A bottle is pressurised from a hand pump on the bench, and a fingertip decides whether the air goes in or escapes. This fitting joins pump, finger and bottle.

- Datum: the seam on a glass side tube, 9 mm outside and 5 mm bore, whose axis falls 6° outward.
- The bottle's axis is 18 mm behind the seam; its lip, 51 mm across, is 53 mm below.
- Hose: rubber, 5.5 mm bore, 7.5 mm outside. It comes up from the bench, must clear the lip, and is pushed on by hand over 12 mm.
- The finger must close its opening without effort at 15 kPa, and lift off at once.
- Carries air only, at room temperature.
- 2,000 a year, joined to the side tube for good.

A tee does all three jobs without a moving part. The straight run carries on from the seam for 31 mm to an open mouth, 10 mm across with an opening of about 6 mm. At 15 kPa that pushes back with only 0.4 N, and the flared rim gives the finger pad a seat.

The leg starts 24 mm out and points down, leaning slightly away from the bottle. It is 44 mm long, so the hose starts just above the lip and well outside it.

The leg narrows from 8 mm to a 6 mm neck and ends in a 7 mm olive. The 5.5 mm hose stretches over the olive and closes behind it, so it needs no clip. The bore there is 3 mm, which keeps the glass thick where the hose is pushed on.

It is tooled from 9 mm amber glass tube with 2 mm walls, the same glass as the side tube it fuses to.

CAD program (build123d, mm):

```python
"""Air branch. The seam is at the origin and the straight run goes along +z; in use +z points outward, falling 6°, and +x, the leg's side, points down."""

from build123d import *

def toward(start, angle):
    """A place at (x, z) whose z axis points at an angle above +x."""
    return Pos(start[0], 0, start[1]) * Rot(0, 90 - angle, 0)


def plain(d, end, start=0):
    """The outline of a cylinder. Outlines are rows of (r, z), or (r, z, corner radius)."""
    return [(d / 2, start), (d / 2, end)]


def inside(outer, wall):
    """The room within an outline; it runs on past an open end."""
    points = [Vector(row[:2]) for row in outer]
    ways = [(b - a).normalized() for a, b in zip(points, points[1:])]
    rows = []
    for row, point, a, b in zip(outer, points, ways[:1] + ways, ways + ways[-1:]):
        moved = point + Vector(-a.Y - b.Y, a.X + b.X) * wall / (1 + a.dot(b))
        rows.append((moved.X, moved.Y, *(r - wall if a.cross(b).Z > 0 else r + wall for r in row[2:])))
    return [(rows[0][0], outer[0][1] - 1), *rows, (rows[-1][0], outer[-1][1] + 1)]


BRANCH_D, BRANCH_L, LEG_D, LEG_L, LEG_PLACE = 9, 31, 8, 44, toward((0, 24), 16)
BRANCH_WALL, OLIVE_D, OLIVE_NECK_D, OLIVE_BORE = 2, 7, 6, 3
HOSE_ON = 12
BRANCH_R = BRANCH_D / 2
BRANCH = [(BRANCH_R, 0), (BRANCH_R, 7, 6), (5.5, 11, 5), (BRANCH_R, 15, 6), (BRANCH_R, BRANCH_L - 2, 2), (5, BRANCH_L)]
LEG = [(LEG_D / 2, 0), (LEG_D / 2, 22, 10), (OLIVE_NECK_D / 2, LEG_L - HOSE_ON, 10), (OLIVE_NECK_D / 2, LEG_L - 8, 3), (OLIVE_D / 2, LEG_L - 6, 2), (2.7, LEG_L)]
LEG_ROOM = [*plain(LEG_D - 2 * BRANCH_WALL, 22), *plain(OLIVE_BORE, LEG_L + 1, LEG_L - HOSE_ON)]
BRANCH_ARMS = [(LEG_PLACE, LEG, LEG_ROOM)]


def turned(rows):
    """An outline, closed to the axis and revolved about z."""
    rows = [(0, rows[0][1])] * (rows[0][0] > 0) + rows + [(0, rows[-1][1])] * (rows[-1][0] > 0)
    with BuildPart(mode=Mode.PRIVATE) as body:
        with BuildSketch(Plane.XZ) as half:
            Polygon(*(row[:2] for row in rows), align=None)
            for r, z, radius in (row for row in rows if len(row) == 3):
                fillet(half.vertices().sort_by_distance((r, z))[0], radius)
        revolve(axis=Axis.Z)
    return body.part


outer = BRANCH
room = inside(BRANCH, BRANCH_WALL)
arms = BRANCH_ARMS

with BuildPart(mode=Mode.PRIVATE) as body:
    add([turned(outer), *(place * turned(outline) for place, outline, _ in arms)])
    add([turned(room), *(place * turned(bore) for place, _, bore in arms if bore)], mode=Mode.SUBTRACT)

result = body.part
```
